A 6 kg flying rover lands on two runners, one under each side. They slide on concrete and stone, so they wear and must be cheap to replace.

- The runner hangs on three flat aluminium legs in one upright plane, one in the middle and one 109 mm to either side.
- Each leg is 12 mm wide and 3 mm thick, with a square end and a 3.2 mm hole 8 mm above that end.
- The ground is 23 mm below the legs' ends.
- The part may stand outboard of the legs but not inboard.
- Landing load: 90 N upward anywhere between the outer legs, with 63 N sideways at the ground.
- The ends must ride over small edges when the robot drifts lengthwise.
- Four are needed a year, plus spares.

Wear and spares point to a filament print in PETG, with no tooling. It lies on its flat inner face, so the beads run along the runner, the way it bends.

Each leg sits in a socket 3 mm deep, flush with the inner face, and its end stands on the socket's floor. The upward load thus goes from leg to plastic directly, and the M3 screw takes the sideways pull. The sockets have 0.3 mm of play each side.

The runner is 320 mm long, 16 mm wide and 5 mm thick, with ends that rise 12 mm. The posts are 26 mm wide at the foot, which leaves 83 mm between them. Taken as simply supported, 90 N in the middle gives 90 × 83 / 4 / 66.7 = 28 MPa, which PETG bears.

Across the robot the posts taper from the runner's 16 mm to 10 mm, for the sideways push. Small windows lighten them.

CAD program (CadQuery, mm):

```python
"""Skid. A broad runner with upturned ends, and three flared posts with sockets for the keel's legs; y is the height, with the legs' ends at -100 and the ground at -123; z points outboard from the legs' inner face."""

import cadquery as cq

PRINT_CLEAR = 3.4
KEEL_T = 3
KEEL_TAB = 12
FOOT_X, FOOT_Z, FOOT_END = 109, -92, -100
SKID_L, SKID_W, SKID_T, SKID_Z, SKID_RISE, SKID_POST_T = 320, 16, 5, -123, 12, 10


def outline(points, radius):
    """A polygon with all its corners rounded."""
    return cq.Sketch().polygon(points + points[:1]).vertices().fillet(radius)


flat, top, feet = SKID_L / 2 - 32, FOOT_Z + 7, (-FOOT_X, 0, FOOT_X)

windows = (
    cq.Workplane("XY")
    .pushPoints([(side * 4.2, FOOT_END - y - 3) for side in (-1, 1) for y in (3.5, 11.3)])
    .rect(6.6, 6)
    .extrude(SKID_W)
    .edges("|Z")
    .fillet(1)
)
flare = (
    cq.Workplane("ZY")
    .polyline([(SKID_W, SKID_Z + SKID_T), (SKID_POST_T, FOOT_END + 2), (SKID_POST_T, top), (SKID_W, top)])
    .close()
    .extrude(SKID_L / 2, both=True)
)
socket = (
    cq.Workplane("XY", origin=(0, FOOT_END, 0))
    .box(KEEL_TAB + 0.6, 20, KEEL_T, centered=(True, False, False))
)
post = (
    cq.Workplane("XY")
    .placeSketch(outline([(-13, SKID_Z + 1), (13, SKID_Z + 1), (9.5, top), (-9.5, top)], 1))
    .extrude(SKID_W)
    .cut(windows)
    .cut(flare)
    .cut(socket)
    .cut(cq.Workplane("XY").moveTo(0, FOOT_Z).circle(PRINT_CLEAR / 2).extrude(SKID_W))
)

lower = [(-SKID_L / 2, SKID_Z + SKID_RISE), (-flat, SKID_Z), (flat, SKID_Z), (SKID_L / 2, SKID_Z + SKID_RISE)]
skid = (
    cq.Workplane("XY")
    .placeSketch(outline(lower + [(x, y + SKID_T) for x, y in lower[::-1]], 1.5))
    .extrude(SKID_W)
)
for x in feet:
    skid = skid.union(post.translate((x, 0, 0)))

result = skid
```
